We need the uprights of a small robot's frame, four per robot, 240 a year. Take the top of the lower cross member as height 0.

- The post stands on that member, which is 40 high and 20 wide. A rail 20 high and 20 wide lies on the post, its underside at 257. Each has a 5.5 mm hole on the post's axis.
- A 2 mm plate lies against the post's inner face, with 5.5 mm holes at heights 168 and 188. It must be located in height at 178, where it has a 4.1 mm hole on the post's centre line.
- Corner brackets with 5.5 mm holes are fixed at height 15 on the outer side face, and at 242 on the inner face.

When the robot is lifted by one end, a post takes up to 200 N of pull. It works outdoors, in rain and cement dust.

A 20 mm square slot profile in 6063-T6 suits this: it matches the 20 mm members, and its slots take nuts at any height. The plate and both brackets therefore need no screw holes in the post. It is sawn to 257 and anodised.

The core is 4.2 mm, the right size for an M5 thread, so both ends are simply tapped 16 deep. Screws through the members then pull the joint square against the sawn ends. 200 N is little for an M5 thread.

Nuts in a slot can slide, so they can't set the plate's height. One 4 mm hole is drilled right across at 178 for a spring pin whose end enters the plate. Such a pin is 4.4 to 4.6 mm wide when free, and an end that stands out of the post springs open again, so the plate's 4.1 mm hole won't slip over a pin that is already in. The plate is therefore screwed on loosely first. The pin is then driven through the post from the opposite face, its chamfered end leading into the plate, and the screws are tightened last. The pin grips the two walls between slot floor and core, each about 1.9 mm thick. That is enough to locate the plate, while the screws carry it.

CAD program (CadQuery, mm):

```python
"""Post."""

import cadquery as cq

WINDOW_Z = 313
PROFILE, SLOT_W, SLOT_LIP, SLOT_ROOM, SLOT_DEPTH, SLOT_FLOOR, CORE_D, PROFILE_ROUND = 20, 6.2, 1.6, 11, 6, 5.2, 4.2, 1
FRAME_LOW = 95
FRAME_TOP = 412
CORE_TAP = 16
CROSS_TOP = FRAME_LOW + 2 * PROFILE
POST_L = FRAME_TOP - PROFILE - CROSS_TOP
DOWEL_D = 4


def tapped_profile(length):
    """Slot 6 profile, 20 wide and 20 high."""
    bar = (
        cq.Workplane("XY")
        .box(PROFILE, PROFILE, length, centered=(True, True, False))
        .edges("|Z")
        .fillet(PROFILE_ROUND)
        .faces(">Z")
        .workplane()
        .hole(CORE_D)
        .faces(">Z")
        .workplane()
        .hole(5, CORE_TAP)
        .faces("<Z")
        .workplane()
        .hole(5, CORE_TAP)
    )

    face, lip, floor = PROFILE / 2, PROFILE / 2 - SLOT_LIP, PROFILE / 2 - SLOT_DEPTH
    half = [
        (face + 1, SLOT_W / 2),
        (lip, SLOT_W / 2),
        (lip, SLOT_ROOM / 2),
        (floor + (SLOT_ROOM - SLOT_FLOOR) / 2, SLOT_ROOM / 2),
        (floor, SLOT_FLOOR / 2),
    ]
    groove = cq.Workplane("XY").polyline(half + [(x, -y) for x, y in half[::-1]]).close().extrude(length)
    for turn in (0, 90, 180, 270):
        bar = bar.cut(groove.rotate((0, 0, 0), (0, 0, 1), turn))
    return bar


dowel_hole = (
    cq.Workplane("XZ", origin=(0, PROFILE / 2, WINDOW_Z - CROSS_TOP))
    .circle(DOWEL_D / 2)
    .extrude(PROFILE)
)

result = tapped_profile(POST_L).cut(dowel_hole)
```
